A handheld yarn hardness tester needs a spine for its measuring movement. In mm: heights from the spine's lower end, depths from its axis.

- Stem: M10 x 1, 13 long, shoulder at 0; its 3 mm rod, with a 6 mm flange, carries the slider.
- Slider: 7.6 wide, at 23 to 49, back 3.3 behind the axis. Stop it after rising 3. Its fin, 4.4 wide at 47 to 49, reaches 4.7 back and must keep it square.
- Spring: 4.8 across, 49 to 62, then an M3 adjuster, turned from above and locked by an M3 screw from behind at 68.
- M2 screws, 6 either side: circuit board (4 in front, from 18 up) at 22 and 57; housing (5 behind) at 35 and 67.
- Door latch: 8 wide, at 80.7 to 84.7, comes within 2.5 of the axis from behind.
- Top, 92.5: takes the knob's M5 stud, 8 long, or a test stand's in its place.
- Width between battery walls: 16.6.
- Load 13.5 N axially; 30 g at most.
- 3,000 a year.

One piece has to keep stem, slider and spring in line and carry the pressing force. I mill it from sawn 6061 bar: 8.9 cm³ x 2.7 = 24 g, where steel would weigh 70 g.

The lower block is 14 mm deep, leaving 2 mm in front of and behind the M10 thread. Above it the frame is 9 mm deep, from board to housing.

The slider runs in an open channel 8 mm wide, 0.2 mm clear each side, which ends at 52. A 4.6 mm slot in its floor takes the fin, and is long enough to keep the fin on its straight sides. A 5.5 mm gallery holds the spring. The channel's 4 mm walls leave 1 mm each side of the M2 holes.

A 6 mm bridge carries the adjuster. The window above it clears the latch, and the M5 hole opens into it, so a screwdriver reaches the adjuster. Inside corners of 2.2 mm let a 4 mm cutter make every pocket.

The part in FreeCAD (millimetres):

```python
"""Frame."""

import FreeCAD as App
import Part
from FreeCAD import Vector

STROKE, OVERTRAVEL = 2.5, 0.5  # 0 to 100 H, then on to the inner stop
FACE_Z = STROKE
EDGE = 0.3  # the lock screw's hole starts this far inside the adjuster's hole
PLATE_H = 7.3
BODY_H = 20.7
BODY_TRAVEL = 2.5
BODY_Z = FACE_Z + PLATE_H + BODY_TRAVEL
STEM_Z = BODY_Z + BODY_H
STEM_L = 49
STEM_THREAD = 10
FINE_PITCH = 1
SHOULDER_H = 36
BUSH_RIM_H = 1
FLANGE_Z = STEM_Z + STEM_L + BUSH_RIM_H
FLANGE_H = 9
SLIDER_Z = FLANGE_Z + FLANGE_H
SLIDER_L = 26
ADJUSTER_D = 3
FRAME_Z = STEM_Z + SHOULDER_H
FRAME_W, FRAME_L, FRAME_FRONT, FRAME_BACK, BLOCK_T, BLOCK_H = 16, 92.5, -4, 5, 14, 17
CHANNEL_W, CHANNEL_FROM, CHANNEL_FLOOR, CHANNEL_R, GALLERY_W = 8, 15, 3.5, 2.2, 5.5
CHANNEL_TO = SLIDER_Z + SLIDER_L + STROKE + OVERTRAVEL - FRAME_Z
FIN_SLOT_W, FIN_SLOT_FROM, FIN_SLOT_TO = 4.6, 44, 55
BRIDGE_FROM, BRIDGE_TO, OPENING_W, OPENING_TO, STEM_HOLE_H = 65, 71, 11, 85, 16.5
LOCK_H = (BRIDGE_FROM + BRIDGE_TO) / 2  # a nylon-tipped set screw, reached from the battery bay, locks the adjuster
LOCK_D = 3
FRAME_SCREW_D, FRAME_SCREWS = 2, [(x, z) for z in (91, 126) for x in (-6, 6)]
MOUNT_SCREWS = [(x, z) for z in (104, 136) for x in (-6, 6)]  # hold the frame to the rear shell, under the battery door
KNOB_THREAD = 5
BACKWARD = Vector(0, 1, 0)
DOWN = Vector(0, 0, -1)


def rounded_slot(width, start, end, front, back):
    """A block from height start to end, with its corners rounded as seen from the front."""
    block = Part.makeBox(width, back - front, end - start, Vector(-width / 2, front, start))
    return block.makeFillet(CHANNEL_R, [e for e in block.Edges if e.BoundBox.YLength > 1])


frame = Part.makeBox(FRAME_W, BLOCK_T, BLOCK_H, Vector(-FRAME_W / 2, -BLOCK_T / 2, 0))
frame = frame.fuse(Part.makeBox(FRAME_W, FRAME_BACK - FRAME_FRONT, FRAME_L, Vector(-FRAME_W / 2, FRAME_FRONT, 0)))
frame = frame.removeSplitter()

# the slider's channel, and the narrower gallery for the spring
for width, end in ((CHANNEL_W, CHANNEL_TO), (GALLERY_W, BRIDGE_FROM)):
    frame = frame.cut(rounded_slot(width, CHANNEL_FROM, end, CHANNEL_FLOOR - BLOCK_T, CHANNEL_FLOOR))

# slot for the slider's fin; opening for the adjuster's end and the door's latch
for width, start, end in ((FIN_SLOT_W, FIN_SLOT_FROM, FIN_SLOT_TO), (OPENING_W, BRIDGE_TO, OPENING_TO)):
    frame = frame.cut(rounded_slot(width, start, end, -BLOCK_T, BLOCK_T))

frame = frame.cut(Part.makeCylinder(STEM_THREAD / 2, STEM_HOLE_H - 2 * FINE_PITCH))
frame = frame.cut(Part.makeCylinder((STEM_THREAD - FINE_PITCH) / 2, STEM_HOLE_H))

top = Vector(0, 0, FRAME_L)
frame = frame.cut(Part.makeCylinder(KNOB_THREAD / 2, FRAME_L - OPENING_TO + 1, top, DOWN))
frame = frame.cut(Part.makeCylinder(ADJUSTER_D / 2, FRAME_L - BRIDGE_FROM + 1, top, DOWN))

for x, z in FRAME_SCREWS + MOUNT_SCREWS:
    frame = frame.cut(Part.makeCylinder(FRAME_SCREW_D / 2, 2 * BLOCK_T, Vector(x, -BLOCK_T, z - FRAME_Z), BACKWARD))

frame = frame.cut(Part.makeCylinder((LOCK_D - 0.5) / 2, BLOCK_T, Vector(0, 0, LOCK_H), BACKWARD))
frame = frame.cut(Part.makeCylinder(LOCK_D / 2, BLOCK_T, Vector(0, ADJUSTER_D / 2 - EDGE, LOCK_H), BACKWARD))

result = frame.removeSplitter()
Part.show(result)
```
